The tilt beam of our glass loader bows too much, and I want it stiffened from behind. It is a 150 x 150 x 8 mm tube on two hinges 2800 mm apart. By the middle I mean midway between the hinges; the tube's own middle is at +180 mm. Two push rods load it 560 mm either side of the middle with 26 kN each, directed along the arms, square to the beam. Keep the bow under 2.5 mm.

Heights are from the beam's underside. Three arms, 100 mm wide, run off the beam's back at -938, +180 and +1298 mm from the middle. Their undersides lie at 45 mm and would welcome support. Shaft housings behind the beam come down to 49 mm, so stay below that. The lever plates that take the rods can be slotted to suit. 120 a year.

Alone, the tube has a second moment of 14.1 million mm⁴ and bows 6.4 mm. Material helps most far behind it and in the plane of the load, so I set a flat bar edge-on to the beam's back: 120 mm deep and 25 mm thick. Together they reach about 50 million mm⁴. Allowing for the bar lying below the tube's middle, the bow falls to about 2 mm, and this bending leaves about 70 MPa at the bar's outer edge.

The bar's top face goes at 45 mm, flush with the arms' undersides, so the three arms lie on it and can be welded to it. It stays 4 mm below the housings.

It is 2900 mm long, 50 mm past each hinge, so the stiffening covers the whole loaded span. A stock S355 section needs only sawing and has no holes. Deeper tube would also have worked, but it would not fit under the housings.

The part in CadQuery (millimetres):

```python
"""Beam rib. A flat bar, edge on to the beam's back from pivot to pivot; three arms lie on it.

x runs along the beam from midway between the hinges, y away from the beam's back, and z up.
The origin is the bar's centre, 32.5 above the beam's underside and 60 behind its back.
"""

import cadquery as cq

RIB = (120, 25)
RIB_HALF = 1450

result = cq.Workplane("XY").box(2 * RIB_HALF, RIB[0], RIB[1])
```
